Eight M8 screws of class 12.9, on a 62 mm circle, hold a robot's elbow housing to its reducer by friction, against a peak of 612 N m, and each pulls with 25 kN on a floor of cast aluminium. This piece goes under their heads, which are 13 mm across and 8 mm high, at the bottom of an 80 mm bore; a motor's pilot comes down to 11.5 mm above that floor, and a shaft seal needs the middle 40 mm free. The bore is closed and dry, and 1,500 are needed a year.

Straight on the casting, each head would press with 25,000 N on 69 mm², or 360 MPa, and aluminium would creep until the screws were loose. Loose washers would help, but eight of them are awkward to place at the bottom of a bore. One ring does it in a single move.

It is 3 mm thick. The load spreads to about 18 mm across below it, which brings the pressure down to some 130 MPa. Thicker won't do: with 8 mm heads on top, only 0.5 mm is left under the motor's pilot. So the plate must be hard instead, and 450 HB wear steel comes as sheet and cuts on the laser.

At 79 mm it drops into the bore, and its 44 mm hole clears the seal. Friction then holds 8 × 25,000 × 0.15 × 0.031 = 930 N m.

CAD program (CadQuery, mm):

```python
"""J3 washer ring."""

import cadquery as cq

CLEARANCE = {3: 3.4, 4: 4.5, 5: 5.5, 6: 6.6, 8: 9, 10: 11}

MEDIUM_PILOT = 80
J3_WASHER, J3_CIRCLE = 3, 62

ring = (
    cq.Workplane("XY")
    .circle((MEDIUM_PILOT - 1) / 2)
    .circle(44 / 2)
    .polarArray(J3_CIRCLE / 2, 0, 360, 8)
    .circle(CLEARANCE[8] / 2)
    .extrude(J3_WASHER)
)

result = ring
```
